From the top of a post on a robot's moving arm, this piece reaches sideways to hold the travelling end of a cable chain. The post is 76.2 mm square, and its height can be adjusted to suit. Taking x sideways and y rearward from the post's centre, the chain end rests on top of the piece with M6 screws at x = 103 and 287 mm, y = -29 and 1 mm; the chain is 200 mm wide. Its lower run passes 277 mm below the chain end. Cables leave the chain here, turn down in front, and must be tied so that they do not chafe. The chain end weighs about 5 kg with its cables and jerks with 0.6 kN along y at a hard stop. One per robot, 100 a year.

The jerk lies in the plane of a flat top, where sheet is strong, but the chain's weight would make a flat strip nod. I therefore fold the front edge down, so the piece becomes an angle, stiff both ways.

The top is 120 mm wide and runs from x = -48 to 308 mm, just past the chain's edge. It lies flat on the post for welding and has four 6.6 mm holes for the chain end.

The apron hangs 105 mm and stands 17 mm clear of the post. A window of 160 × 30 mm in it, below the chain, takes the cable ties where the lines turn down. Its lower corner at the post is cut off at a slant.

S235 sheet of 4.76 mm is laser cut and folded once, and the outline's edges are dressed by hand to spare the cables. The window's edges are broken by 0.25 mm on both faces too, like the outline: left sharp, they would chafe the cables just where the ties pull them against the apron.

CAD program (build123d, mm):

```python
"""Chain arm. Reaches from the post to the moving end of the A2 chain; the lines are tied to its apron."""

import cmath
import math
from collections import Counter
from itertools import accumulate, pairwise, product as every
from types import SimpleNamespace as Sizes
from build123d import *

UP = (0, 0, 1)
RIGHT = (1, 0, 0)
FRONT = (0, -1, 0)
BACK = (0, 1, 0)
HANGING = (Align.CENTER, Align.CENTER, Align.MAX)


def both(size, about=0):
    return about - size, about + size


def spots(way, xs, ys, zs):
    """A grid of screw seats that look along way."""
    lists = [v if isinstance(v, (list, tuple)) else [v] for v in (xs, ys, zs)]
    return [Plane(point, z_dir=way).location for point in every(*lists)]


def at(where, pattern):
    """A pattern of seats, laid at one place or several."""
    return [place * spot for place in (where if isinstance(where, list) else [where]) for spot in pattern]


def seen_from(owner, seats):
    return at(owner.inverse(), seats)


def raised(seats, height):
    return [seat * Pos(0, 0, height) for seat in seats]


def frame(origin, x_dir, z_dir):
    return Plane(origin, x_dir=x_dir, z_dir=z_dir).location


CLEARANCE = {3: 3.4, 4: 4.5, 5: 5.5, 6: 6.6, 8: 9, 10: 11, 12: 13.5, 16: 17.5, 20: 22}
COUNTERBORE = {6: 11, 8: 15, 10: 18, 12: 20, 16: 26}
EASE = 0.25
THIN, LIGHT, MEDIUM, HEAVY, STOUT, THICK = 1.9, 2.28, 3.04, 4.76, 6.35, 9.53
BEND = {THIN: 2.5, LIGHT: 2.5, MEDIUM: 4, HEAVY: 6, STOUT: 8, THICK: 16}
ARM_X = -1975
BEAM_UNDERSIDE = 1750
BEAM_H = 304.8
BEAM_TOP = BEAM_UNDERSIDE + BEAM_H
GUIDE_35 = Sizes(rail_w=34, rail_h=29, pitch=80, screw=8, sunk=12, height=48, width=100, body=80, length=112, gap=7.5, flange=18, across=82, along=62, bolt=10)
GUIDE_30 = Sizes(rail_w=28, rail_h=26, pitch=80, screw=8, sunk=12, height=42, width=90, body=70, length=97, gap=6, flange=16, across=72, along=52, bolt=10)
DATUM_H = 3  # of the shoulders that the blocks are set against
RAIL_SEAT_H = 21
A1_RAIL_Z = BEAM_TOP + RAIL_SEAT_H
CARRIAGE_T = 36
CARRIAGE_TOP = A1_RAIL_Z + GUIDE_35.height + CARRIAGE_T - DATUM_H
ARM_SIDE = 203.2
ARM_SEAT_H = 17
A2_RAIL_Z = CARRIAGE_TOP - DATUM_H + GUIDE_30.height
ARM_Z = A2_RAIL_Z + ARM_SEAT_H + ARM_SIDE / 2
ARM_TOP = Pos(ARM_X, 0, ARM_Z + ARM_SIDE / 2)
LINK = 91
LINK_H = 74
LINK_W = 200
LINK_CHEEK = 16
LINK_PLAY = 0.2
CHAIN_END_H = LINK_H + 2 * LINK_PLAY
TROUGH_FLOOR, TROUGH_Y, TRAY_FLOOR, TRAY_X, ARCH_X = 1840, 700, 2326, 220, 292
FEED_X, TOW_X = 310, -150  # the A1 chain's fixed end, and its moving end: left of the arm's middle, so that the bow stays clear of it at the stroke's right end
CHAINS = {
    "A1": Sizes(place=Pos(FEED_X, TROUGH_Y, TROUGH_FLOOR + CHAIN_END_H / 2), fixed="frame", moving="carriage", links=46, start=5, size=38, way=1, swing=26.3, back=4, closes=1),
    "A2": Sizes(place=frame((ARM_X + TRAY_X, 470, TRAY_FLOOR + CHAIN_END_H / 2), BACK, UP), fixed="carriage", moving="arm", links=14, start=4, size=6, way=-1, swing=31, back=1, closes=13),
    "A3": Sizes(place=frame((ARM_X + ARCH_X, -262, 2645), UP, FRONT), fixed="arm", moving="ram", links=16, start=5, size=6, way=1, swing=31, back=1, closes=8)}
BOW_BEND, SAG, CLIMB_LINKS = 26, 3.8, 2  # at each pin of the A1 chain's bow, and of its slopes; the links that climb to the moving end
TOW_RISE = CHAIN_END_H + 0.5 + sum(LINK * math.sin(math.radians(SAG * (k + 1))) for k in range(CLIMB_LINKS))


def chain_headings(axis, start, size):
    """The heading of each link. The bend begins start links from the fixed end and is size links long.
    The A1 chain bends on past the top to a slope of size degrees, sags down, glides, and climbs to the carriage."""
    count = CHAINS[axis].links
    if axis != "A1":
        return [min(180, max(0, 180 / size * (k + 0.5 - start))) for k in range(count)]
    slope = lambda k: size - SAG * (k - start - (180 + size) / BOW_BEND)
    climb = lambda k: SAG * max(0, k + 2 + CLIMB_LINKS - count)
    return [min(max(0, BOW_BEND * (k + 0.5 - start)), 180 + max(slope(k + 0.5), -climb(k))) for k in range(count - 1)] + [180]


def chain_pins(headings):
    return [0j, *accumulate(cmath.rect(LINK, math.radians(heading)) for heading in headings)]


def rolled(axis, travel):
    """The angles at the pins after the axis has travelled so far."""
    chain = CHAINS[axis]
    tip = lambda start, size: chain_pins(chain_headings(axis, start, size))[-1]
    goal = (complex(ARM_X + TOW_X - FEED_X, TOW_RISE) if axis == "A1" else tip(chain.start, chain.size)) + chain.way * travel
    start, size = chain.start + chain.way * travel / (2 * LINK), chain.size
    for _ in range(8):
        here = tip(start, size)
        by_start, by_size = (tip(start + 0.01, size) - here) * 100, (tip(start, size + 0.01) - here) * 100
        start, size = start + ((goal - here) / by_size).imag / (by_start / by_size).imag, size + ((goal - here) / by_start).imag / (by_size / by_start).imag
    return [b - a for a, b in pairwise([0, *chain_headings(axis, start, size)])]


def link_places(axis):
    headings = list(accumulate(rolled(axis, 0)))
    return [CHAINS[axis].place * Pos(pin.real, 0, pin.imag) * Rot(0, -heading, 0) for pin, heading in zip(chain_pins(headings), headings)]


def chain_bolts(way):
    """Screw seats of a chain end, on its inner (UP) or outer (DOWN) face."""
    return spots(way, (13, 43), both((LINK_W - LINK_CHEEK) / 2), way[2] * CHAIN_END_H / 2)


LINKS = {axis: link_places(axis) for axis in CHAINS}
FIXED_END = {axis: links[0] for axis, links in LINKS.items()}
MOVING_END = {axis: links[-1] * Pos(LINK, 0, 0) * Rot(0, 0, 180) for axis, links in LINKS.items()}
POST_SIDE = 76.2
SOLE_T = THICK
SOLE_X = 25
CROSSBAR_T = THICK
POST_H = MOVING_END["A2"].position.Z - CHAIN_END_H / 2 - HEAVY - ARM_TOP.position.Z - SOLE_T
SOLES = {"A2": ARM_TOP * Pos(SOLE_X, 512, 0), "A3": ARM_TOP * Pos(SOLE_X, FIXED_END["A3"].position.Y - CHAIN_END_H / 2 - CROSSBAR_T - POST_SIDE / 2, 0)}
POSTS = {"A2": SOLES["A2"] * Pos(0, 0, SOLE_T), "A3": SOLES["A3"] * Pos(22, 0, SOLE_T)}
GALLOWS = POSTS["A2"] * Pos(0, 0, POST_H)
GALLOWS_X, GALLOWS_HALF_W, GALLOWS_DROP, GALLOWS_NOSE = (-48, 308), 60, 105, 45


def drill(seats, d, depth):
    """Holes that go down from the seats."""
    with Locations(*seats):
        Cylinder(d / 2, depth, align=HANGING, mode=Mode.SUBTRACT)


def clear(seats, d, grip, sunk=0):
    """Clearance holes that rise from the seats, with a counterbore above the grip."""
    drill(raised(seats, grip), CLEARANCE[d], grip)
    if sunk:
        drill(raised(seats, grip + sunk), COUNTERBORE[d], sunk)


def folded(line, t):
    """Section of a bent sheet that lies to the left of the line."""
    r, points = BEND[t], [Vector(p) for p in line]
    ways = [(b - a).normalized() for a, b in pairwise(points)]
    sides = [Vector(-w.Y, w.X) for w in ways]
    left = [points[0] + sides[0] * t, *(p + (n + m) * (t / (1 + n.dot(m))) for p, n, m in zip(points[1:], sides, sides[1:])), points[-1] + sides[-1] * t]
    with BuildSketch() as section:
        Polygon(*points, *left[::-1], align=None)
        for p, q, a, b in zip(points[1:], left[1:], ways, ways[1:]):
            inside, outside = (q, p) if a.cross(b).Z > 0 else (p, q)
            fillet(section.vertices().sort_by_distance(outside)[0], r + t)
            fillet(section.vertices().sort_by_distance(inside)[0], r)
    return section.sketch


def outline(*corners):
    return Face(Wire.make_polygon(corners))


def rounded(xs, ys, r):
    with BuildSketch() as shape:
        with Locations((sum(xs) / 2, sum(ys) / 2)):
            RectangleRounded(xs[1] - xs[0], ys[1] - ys[0], r)
    return shape.sketch


def along_x(sketch, xs, mode=Mode.ADD):
    """Extrudes a sketch in (y, z)."""
    extrude(Plane.YZ.offset(xs[0]) * sketch, xs[1] - xs[0], dir=RIGHT, mode=mode)


def along_y(sketch, ys, mode=Mode.ADD):
    """Extrudes a sketch in (x, z)."""
    extrude(Plane.XZ.offset(-ys[0]) * sketch, ys[1] - ys[0], dir=BACK, mode=mode)


def ease_sheet(sheet, t, size):
    """Breaks the outline's edges on both skins of a folded sheet."""
    skins = [face for face in sheet.faces() if 2 * face.area > t * face.outer_wire().length]
    shared = Counter(edge for face in skins for edge in face.outer_wire().edges())
    if size:
        chamfer([edge for edge, count in shared.items() if count == 1], size)


ease = EASE

t, w = HEAVY, GALLOWS_HALF_W
with BuildPart() as arm:
    along_x(folded([(-w + t, -GALLOWS_DROP), (-w + t, 0), (w, 0)], t), GALLOWS_X)
    along_y(outline((GALLOWS_X[0], -GALLOWS_NOSE / 2), (GALLOWS_X[0], -GALLOWS_DROP), (GALLOWS_X[0] + 150, -GALLOWS_DROP)), (-w, -w + t), Mode.SUBTRACT)
    along_y(rounded((125, 285), (-75, -45), 10), (-w, -w + t), Mode.SUBTRACT)
    clear(seen_from(GALLOWS, at(MOVING_END["A2"], chain_bolts(UP))), 6, t)
    ease_sheet(arm, t, ease)
    # The ties pull the cables against the window's rim, so it is eased on both faces too
    chamfer([edge for face in arm.faces().filter_by(Axis.Y) for wire in face.inner_wires() for edge in wire.edges()], ease)

result = arm.part
```
